- Carries a cuvette unit above the floor of a spectrophotometer compartment. Datum: centre of the underside; X across the beam, Y along it, Z up.
- The floor is flat, with M4 holes at X ±37, Y 0.
- Two hand screws go there. Each has a 10 mm grip with a flat shoulder, then a neck 3 mm in diameter and 8 long, then 5.5 mm of M4 thread. Undone, they must stay with the base, threads drawn up inside it.
- The cuvette unit's underside sits at Z 30, over X ±10, Y −15 to 14. Two keys hang from it at (0, ±8): 6.42 wide, 6 long in Y, 1.5 deep, each tapped M3 for 7.5 mm. They set its direction.
- A drain at (2, 0) in that underside needs an open way out.
- Knock: 10 N sideways at Z 73.5.
- Room: X ±47.5, Y ±20, with 12 mm for fingers inside each grip.
- Water and ethanol spills; no shiny faces.
- 500 a year.

The base is milled from 6061-T6 bar in two set-ups and black anodised. A year's output would use only 15 m of extruded section, so a die isn't worth buying.

Wings 8 mm thick match the screws' necks. The top 2 mm is tapped M4, with a 4.5 mm bore 6 deep below it. The 5.5 mm thread passes the land once, then sits captive in the bore.

The pedestal is 32 mm wide, leaving 16 mm between it and each grip. Its top has two crossing grooves, 6.5 wide and 2 deep. One guides the keys with 0.08 mm of play and 0.5 mm beneath them; the other opens to the sides and drains the crossing.

M3 cap screws rise through 6 mm bores to seats at Z 25, which leaves 3 mm of metal under the groove.

A relief underneath, 46 wide and 2 deep, leaves a pad under each hand screw, so clamping pulls directly onto the floor.

The model, in OpenSCAD:

```openscad
// Base.

$fn = 96;

BASE_L = 84;
BASE_W = 30;
WING_T = 8;
BASE_R = 1.5;
PEDESTAL_L = 32;
PEDESTAL_H = 30;
GROOVE_W = 6.5;
GROOVE_DEPTH = 2;
RELIEF_L = 46;
RELIEF_H = 2;
RELIEF_X = 1.5;
MOUNT_PITCH = 74;
CAPTIVE_D = 4.5;  // room for the thumbscrew's thread under a tapped land
CAPTIVE_DEPTH = 6;
BASE_SCREW_PITCH = 16;  // two cap screws up into the cuvette unit's keys
BASE_SEAT = 25;
THREAD_D = 4;
CAP_CLEAR = 3.4;
CAP_BORE = 6;
eps = 0.01;

module rounded_block(l, w, h, r) {
    linear_extrude(h)
        offset(r = r)
            square([l - 2 * r, w - 2 * r], center = true);
}

// Through hole with a wider bore from the underside.
module stepped_hole(d, bore_d, bore_depth) {
    translate([0, 0, -eps]) {
        cylinder(d = d, h = PEDESTAL_H + 2 * eps);
        cylinder(d = bore_d, h = bore_depth + eps);
    }
}

module grooves() {
    translate([0, 0, PEDESTAL_H - GROOVE_DEPTH])
        linear_extrude(GROOVE_DEPTH + eps) {
            square([PEDESTAL_L + 2 * eps, GROOVE_W], center = true);
            square([GROOVE_W, BASE_W + 2 * eps], center = true);
        }
}

module relief() {
    translate([RELIEF_X - RELIEF_L / 2, -BASE_W / 2 - eps, -eps])
        cube([RELIEF_L, BASE_W + 2 * eps, RELIEF_H + eps]);
}

module base() {
    difference() {
        union() {
            rounded_block(BASE_L, BASE_W, WING_T, BASE_R);
            rounded_block(PEDESTAL_L, BASE_W, PEDESTAL_H, BASE_R);
        }
        grooves();
        relief();
        for (side = [-1, 1]) {
            translate([side * MOUNT_PITCH / 2, 0, 0])
                stepped_hole(THREAD_D, CAPTIVE_D, CAPTIVE_DEPTH);
            translate([0, side * BASE_SCREW_PITCH / 2, 0])
                stepped_hole(CAP_CLEAR, CAP_BORE, BASE_SEAT);
        }
    }
}

base();
```
